At the raised rear end of a tracked stair climber, one axle carries both idler wheels. It does not turn, but it slides in the frame to tension the tracks. All positions are from the machine's middle and apply to both sides.

- Frame plates: 3 mm thick, inboard faces at 223 mm, with slots 20.3 mm wide that are open at the rear, where the axle slides in. The axle must be located endwise by these plates.
- Tensioning screws, 10 mm in diameter, push on the axle at 210.5 mm, just inboard of the plates.
- Two ball bearings per wheel, 20 mm bore and 12 mm wide, at 240 to 252 mm and 272 to 284 mm.
- Loose spacers fill the gaps from 226 mm outward, and a 6 mm collar ends the stack at 290 mm. The stack must be held tight and be removable.
- Load: 1,600 N on each wheel at 266 mm, the middle of its track, when the rear stands on a step.
- Low weight matters, because the machine is moved by hand. 150 a year.

The frame slots and bearings set a 20 mm journal, and the plates need a shoulder to stop against. I therefore turn the axle from 25 mm bright C45 bar, 614 mm long.

The full 25 mm is kept from 196 to 223 mm on each side. Its end face bears on the frame plate, and the tensioning screw pushes on its round. Outboard, the 20 mm journal runs to 283.5 mm, half a millimetre short of the last bearing's face, so the collar presses on the bearing and not on the axle. A 12 mm threaded end reaches 307 mm and takes a locknut that clamps the whole stack.

Bending at the frame is 1,600 × 40 = 64,000 N·mm. Along the slots the tensioning screws take the load, and it is 1,600 × 55.5 = 88,800 N·mm, or 113 MPa on 20 mm. C45 carries that, so the middle is waisted to 20 mm as well, which saves about 0.5 kg. Zinc plating protects it.

The part in FreeCAD (millimetres):

```python
"""Idler axle."""

import FreeCAD as App
import Part
from FreeCAD import Vector

FRAME_Y = 223
B6004 = (20, 42, 12)
AXLE_D = 25
AXLE_END = 12
AXLE_THREAD_Y = 307
AXLE_WAIST, AXLE_WAIST_Y = 20, 186
IDLER_BEARINGS_Y = (240, 272)
IDLER_OUT = IDLER_BEARINGS_Y[1] + B6004[2]


def idler_axle_profile():
    journal, shoulder = B6004[0] / 2 - 0.005, IDLER_OUT - 0.5
    half = [(AXLE_WAIST / 2, AXLE_WAIST_Y), (AXLE_D / 2, AXLE_WAIST_Y + 10), (AXLE_D / 2, FRAME_Y), (journal, FRAME_Y), (journal, shoulder - 1), (journal - 1, shoulder),
            (AXLE_END / 2, shoulder), (AXLE_END / 2, AXLE_THREAD_Y - 1.2), (AXLE_END / 2 - 1.2, AXLE_THREAD_Y), (0, AXLE_THREAD_Y)]
    return half + [(r, -z) for r, z in half[::-1]]


profile = idler_axle_profile()

points = [Vector(r, 0, z) for r, z in profile]
face = Part.Face(Part.makePolygon(points + points[:1]))
body = face.revolve(Vector(0, 0, 0), Vector(0, 0, 1), 360)

result = body
Part.show(result)
```
